Two of a small drone's four rotors turn clockwise seen from above; this is their propeller. Heights are from the hub's underside.

- Shaft: 1.0 mm, its tip at 3.9 mm, with a knurl 1.09 mm across from 0.6 to 3.1 mm. The propeller is pushed on by hand, without tools.
- Motor pod: fixed top face 0.4 mm below the hub.
- Guard ring: at least 24.2 mm in radius at the height of the tips, 2.4 to 4.3 mm.
- Hover: 0.17 N at 19,500 rpm, for about 1.1 mN m.
- Peak: 0.28 N at 25,000 rpm, for 1.8 mN m.
- It will strike curtains and fingers.
- 100,000 a year.

The ring limits the diameter, so I take 45.8 mm, which leaves 1.3 mm at the tips, and get the blade area from four blades. Their chord peaks at 6.9 mm. Pitch falls from 52° at the root to about 18° at the tip, because the tip moves faster through the same air.

PA6 is tough enough for knocks and moulds well in thin blades. A blade weighs about 0.10 g with its centre near 12 mm. At 25,000 rpm it pulls 0.0001 × 0.012 × 2618² = 8.2 N, or about 1.6 MPa over some 5 mm² at the root. The edges are 0.6 mm thick and rounded, for the sake of fingers.

The 0.99 mm bore lets the knurl bite. It steps down to a 0.6 mm vent at 3.9 mm, where the shaft's tip stops. A ring groove, 3.2 mm deep, cores the hub from below.

The model, in build123d:

```python
"""Propeller A. Clockwise from above."""

import math
from build123d import *

DRAFT = 0.7
MOTOR_TOP = 24.8
SHAFT_D = 1.0
SHAFT_OUT = 5
PROP_LEVEL, PROP_R, BLADES = 25.9, 22.9, 4
HUB_D, HUB_H, HUB_FLAT = 6.3, 8.4, 2.2
HUB_BORE, HUB_VENT = SHAFT_D - 0.01, 0.6  # the shaft's knurl bites the bore, and its tip stops on the step to the vent
HUB_GROOVE = (2.7, 4.7, 3.2)  # inner and outer diameter, depth
BLADE = [(2.4, 5.4, 52, 1.0, 2.6), (6.6, 6.6, 39, 0.95, 2.8), (10.8, 6.9, 31, 0.85, 3.0), (15, 6.3, 26, 0.8, 3.2), (19.2, 5.1, 22, 0.75, 3.3), (23.4, 3.6, 18, 0.7, 3.3)]
CAMBER, BLADE_EDGE = 0.05, 0.6  # camber as a share of the chord; edges thicker than a knife's
PIP_D = 1.0
PIP_H = 0.4


def tan(angle):
    return math.tan(math.radians(angle))


def pegs(places, root, tip, d, draft=DRAFT):
    """Bosses or cored holes from level root to level tip, d across at the tip."""
    with BuildPart() as peg:
        with BuildSketch(Plane.XY.offset(root)):
            with Locations(*places):
                Circle(d / 2 + abs(tip - root) * tan(draft))
        extrude(amount=tip - root, taper=draft)
    return peg.part


def blade_plane(row, hand):
    """Across the blade, with x along the chord toward the leading edge and y upward."""
    r, _, pitch, _, z = row
    return Plane((r, 0, z), x_dir=(0, hand, tan(pitch)), z_dir=(hand, 0, 0))


def blade(hand):
    with BuildPart() as wing:
        for row in BLADE:
            half, arch, thick, edge = row[1] / 2 - BLADE_EDGE / 2, CAMBER * row[1], row[3] / 2, BLADE_EDGE / 2
            with BuildSketch(blade_plane(row, hand)):
                with BuildLine():
                    ThreePointArc((half, edge), (0, arch + thick), (-half, edge))
                    ThreePointArc((-half, edge), (-half - edge, 0), (-half, -edge))
                    ThreePointArc((-half, -edge), (0, arch - thick), (half, -edge))
                    ThreePointArc((half, -edge), (half + edge, 0), (half, edge))
                make_face()
        loft()
        Cylinder(PROP_R, 2 * HUB_H, mode=Mode.INTERSECT)
    return wing.part


hand = -1

hub_r, (inner, outer, deep) = HUB_D / 2, HUB_GROOVE
shoulder = HUB_H - math.sqrt(hub_r ** 2 - (HUB_FLAT / 2) ** 2)
seat = MOTOR_TOP + SHAFT_OUT - PROP_LEVEL
with BuildPart() as prop:
    with BuildSketch(Plane.XZ):
        with BuildLine():
            Polyline((HUB_FLAT / 2, HUB_H), (0, HUB_H), (0, 0), (hub_r, 0), (hub_r, shoulder))
            TangentArc((hub_r, shoulder), (HUB_FLAT / 2, HUB_H), tangent=(0, 1))
        make_face()
    revolve(axis=Axis.Z)
    with PolarLocations(0, BLADES, 45):
        add(blade(hand))
        if hand > 0:
            r, _, _, thick, z = BLADE[1]
            add(pegs([(r, 0)], z + thick / 4, z - thick / 2 - PIP_H, PIP_D))
    with BuildSketch(Plane.XZ):  # bore with its lead-in, and the groove that cores the hub
        Polygon((0, 0), (HUB_BORE / 2 + 0.3, 0), (HUB_BORE / 2, 0.3), (HUB_BORE / 2, seat), (HUB_VENT / 2, seat), (HUB_VENT / 2, HUB_H), (0, HUB_H), align=None)
        Polygon((inner / 2 - 0.05, 0), (outer / 2 + 0.05, 0), (outer / 2, deep), (inner / 2, deep), align=None)
    revolve(axis=Axis.Z, mode=Mode.SUBTRACT)

result = prop.part
```
